On top of a slim mast sits a drone's satellite receiver, a flat disc 64 mm across with a compass inside. We need the piece that joins the two. Datum: the mast's upper end, on its axis.

The mast is an 8 mm carbon tube with a 6 mm bore. A pin, 2 mm by 10 mm, crosses it 5 mm below the end, along y, and has to fix the receiver's direction. Mast and pin are glued into the piece.

The receiver has a flat underside with two M2.5 threads at (0, ±10), 5 mm deep. Its screws come from below, with 4.75 mm heads and shoulders 3.2 mm across and 1.8 mm long. Its cable comes straight down at (-20, 0).

The receiver weighs 35 g, and landings reach 3 g. The compass rules out magnetic material for the piece itself. Outdoor use, 3,000 pieces a year.

This is a flange for the receiver on a short socket for the mast, so it is turned from 6061-T6 bar and parted off in one chucking. Aluminium does not disturb the compass. Once drilled, the piece is anodised, since bare aluminium corrodes against wet carbon.

The flange is 2 mm thick, just more than the screws' 1.8 mm shoulders, so that their heads clamp it. At 28 mm across it reaches past the screw heads and stays 6 mm inside the cable's line.

The socket below is 11 mm across and 10 mm deep, with an 8.1 mm seat. Its outside leaves 2.1 mm beside the screw heads, and the 10 mm pin ends inside it, where glue keeps it in its loose hole. A 6 mm hole goes on through the flange; the ledge round it stops the mast's end.

The 3.3 mm screw holes and the 2.05 mm pin hole are drilled in one jig, because their angle to each other sets the compass's heading. Pin and screws also fit half a turn round, which would reverse the compass, so whoever fits the receiver must see that its cable comes down on the -x side.

The model, in build123d:

```python
"""Mast dish. The mast ends on z = 0."""

from build123d import *

CLEAR_3 = 3.3
MAST_L = 95
MAST_BORE = 6
MAST_SEAT = 8.1
NECK_D = 11
DISH_D, DISH_T, DISH_HUB = 28, 2, 10
MAST_PIN_HOLE = 2.05
MAST_PINS = (5, MAST_L - 5)
GPS_HOLES = [(0, 10), (0, -10)]
UP = (Align.CENTER, Align.CENTER, Align.MIN)
DOWN = (Align.CENTER, Align.CENTER, Align.MAX)

with BuildPart() as dish:
    Cylinder(DISH_D / 2, DISH_T, align=UP)
    Cylinder(NECK_D / 2, DISH_HUB, align=DOWN)
    chamfer(dish.edges().sort_by(Axis.Z)[0], 0.5)
    Cylinder(MAST_SEAT / 2, DISH_HUB, align=DOWN, mode=Mode.SUBTRACT)
    Hole(MAST_BORE / 2)
    with Locations(*GPS_HOLES):
        Hole(CLEAR_3 / 2)
    with Locations(Pos(0, 0, MAST_PINS[1] - MAST_L) * Rot(90, 0, 0)):
        Hole(MAST_PIN_HOLE / 2)

result = dish.part
```
